The shoulder of a small rover arm hangs from this part and swings with it. Datum: the top of the two plates that carry the arm; heights go up from there.

- Plates: 6 mm thick, centred 22 mm either side of the swing axis, each with two M3 tapped holes 36 mm apart.
- Drum tube round the outside: bore 106 mm, top edge at 14 mm, three M3 countersunk screws at 3.5 mm.
- Two 6805 bearings (25 x 37 x 7), stacked from 10 to 24 mm, in a fixed housing whose 46 mm boss starts at 8.5 mm.
- Motor hub: 14 mm, with a 4 mm key, entering from above, from 26.5 down to 8 mm.
- Stop dowel, 5 x 20 mm, 38 mm off the axis, reaching a slot that begins at 17 mm.

Tilting load is 4 N m, hanging weight about 21 N, swing torque 3.5 N m at peak. One per year.

A disc to hold the drum and a spigot for the bearings could be two pieces, but then their joint would carry the tilt. I turn both from one slug of 6061, so bearing seat and rim run true to each other.

The disc is 105.7 mm across, to slip into the drum, and 7 mm thick. That leaves 2 mm of metal above and below the radial M3 threads, and 1.5 mm of air under the housing. Four 18 mm holes take out about 19 g.

The spigot rises from a 28.5 mm shoulder, which touches only the bearing's inner ring. It is 25 mm with a light press. The tilt puts 4 / 0.007 = 570 N on each bearing. A groove above them takes a circlip, which carries the hanging weight.

The 14 mm bore is reamed and its keyway broached right through, so the motor's hub slides in from above. The key sees 3.5 / 0.007 = 500 N. The dowel is pressed through the disc.

The model, in build123d:

```python
"""Drum cap."""

import math
from build123d import *

TUBE_PLAY = 0.3
KEY = 4
DRUM_D = 110
DRUM_T = 2
CAP_Z, CAP_T, CAP_SCREWS = 339, 7, (-83, 37, 157)
SWING_SEAT = 349
SWING_BEARINGS = 14
SWING_HUB_D = 14
SWING_KEYWAY = 8.8
SWING_PIN = (5, 20)
SWING_PIN_R = 38
SWING_PIN_ANGLE = 20
CHEEK_Y = 19
CHEEK_T = 6
CHEEK_SCREW = 18
PITCH = {1.6: 0.35, 2: 0.4, 2.5: 0.45, 3: 0.5, 4: 0.7, 5: 0.8, 6: 1}
CLEAR = {2: 2.4, 3: 3.4, 4: 4.5, 5: 5.5, 6: 6.6, 8: 8.5, 10: 10.5}
BEARINGS = {
    "6000": (10, 26, 8, 15.1), "6001": (12, 28, 8, 17.1), "6800": (10, 19, 5, 12.9), "6803": (17, 26, 5, 19.9), "6805": (25, 37, 7, 28.8), "6902": (15, 28, 7, 19.2),
}
SEAT_PRESS, DOWEL_PRESS = 0.01, 0.02  # bearing seats are N7, their shafts k5; a dowel's hole is reamed under size
Z = Vector(0, 0, 1)
SIDES = (-1, 1)
HIGH = (Align.CENTER, Align.CENTER, Align.MAX)
CUT = Mode.SUBTRACT


def sin(a):
    return math.sin(math.radians(a))


def cos(a):
    return math.cos(math.radians(a))


def on(x, y, z, way=Z, along=None):
    """A place whose z points along way and whose x points along along."""
    return Location(Plane((x, y, z), x_dir=along, z_dir=way))


def grid(w, h, at=(0, 0)):
    return sorted({(at[0] + i * w / 2, at[1] + j * h / 2) for i in SIDES for j in SIDES})


def radial(r, angle, z):
    return on(r * cos(angle), r * sin(angle), z, (cos(angle), sin(angle), 0), Z)


def drill(places, d, depth):
    with Locations(*places):
        Cylinder(d / 2, depth, align=HIGH, mode=CUT)


def tap_blind(places, d, depth):
    drill(places, d, depth)
    drill(places, round(d - PITCH[d], 1), depth + 3 * PITCH[d])


def block(xs, ys, zs, mode=Mode.ADD):
    with Locations((sum(xs) / 2, sum(ys) / 2, sum(zs) / 2)):
        Box(abs(xs[1] - xs[0]), abs(ys[1] - ys[0]), abs(zs[1] - zs[0]), mode=mode)


def lathe_outline(start, outside, inside=(), edge=0.3):
    """Half section (r, z) of a turned piece. outside, inside: (diameter, length) from z = start upward. Outer corners get a lead-in chamfer."""
    def run(steps):
        z, points = start, []
        for d, length in steps:
            points += [(d / 2, z), (d / 2, z + length)]
            z += length
        return points

    out, bore = run(outside), run(inside or [(0, sum(length for _, length in outside))])
    sharp = [q for q in bore[1:-1] if q[0] < 7]
    for k in range(2, len(out) - 2, 2):
        if out[k][0] < min(out[k - 1][0], out[k + 2][0]):  # a groove keeps the edge of its lower wall
            sharp += [q for q in (out[k - 1], out[k + 2]) if q[0] <= min(out[k - 1][0], out[k + 2][0])]
    corners, points = out + bore[::-1], []
    for a, b, c in zip(corners[-1:] + corners, corners, corners[1:] + corners[:1]):
        u, v = Vector(b) - Vector(a), Vector(c) - Vector(b)
        if edge and b[0] > 0 and b not in sharp and u.cross(v).Z > 0 and min(u.length, v.length) > 3 * edge:
            points += [tuple(Vector(b) - u.normalized() * edge)[:2], tuple(Vector(b) + v.normalized() * edge)[:2]]
        else:
            points.append(b)
    return points


def half_section(*turned):
    with BuildSketch(Plane.XZ) as s:
        Polygon(*lathe_outline(*turned), align=None)
    return s.sketch


def journal(size):
    """Diameter and length of the shaft inside a bearing."""
    return BEARINGS[size][0] + SEAT_PRESS, BEARINGS[size][2]


CHEEK_SCREWS = grid(2 * CHEEK_SCREW, 2 * CHEEK_Y + CHEEK_T)
CAP_D, SWING_SPIGOT = DRUM_D - 2 * DRUM_T - TUBE_PLAY, journal("6805")[0]
CAP_STEPS = [(CAP_D, CAP_T), (28.5, SWING_SEAT - CAP_Z - CAP_T), (SWING_SPIGOT, SWING_BEARINGS), (23.9, 1.3), (SWING_SPIGOT, 1.5)]
CAP_H = sum(length for _, length in CAP_STEPS)
DRUM_CAP = (0, CAP_STEPS, [(SWING_HUB_D, CAP_H)])
CAP_HOLES = ((-37, -12), (37, -4), (-12, -36), (0, 38))
SWING_PIN_AT = (SWING_PIN_R * cos(SWING_PIN_ANGLE), SWING_PIN_R * sin(SWING_PIN_ANGLE))

with BuildPart() as p:
    revolve(half_section(*DRUM_CAP), Axis.Z)
    block((-SWING_KEYWAY, 0), (-KEY / 2, KEY / 2), (0, CAP_H), CUT)  # DIN 6885 keyway
    drill([on(x, y, CAP_T) for x, y in CHEEK_SCREWS], CLEAR[3], CAP_T)
    drill([on(x, y, CAP_T) for x, y in CAP_HOLES], 18, CAP_T)
    drill([on(*SWING_PIN_AT, CAP_T)], SWING_PIN[0] - DOWEL_PRESS, CAP_T)
    tap_blind([radial(CAP_D / 2, a, CAP_T / 2) for a in CAP_SCREWS], 3, 8)

result = p.part
```
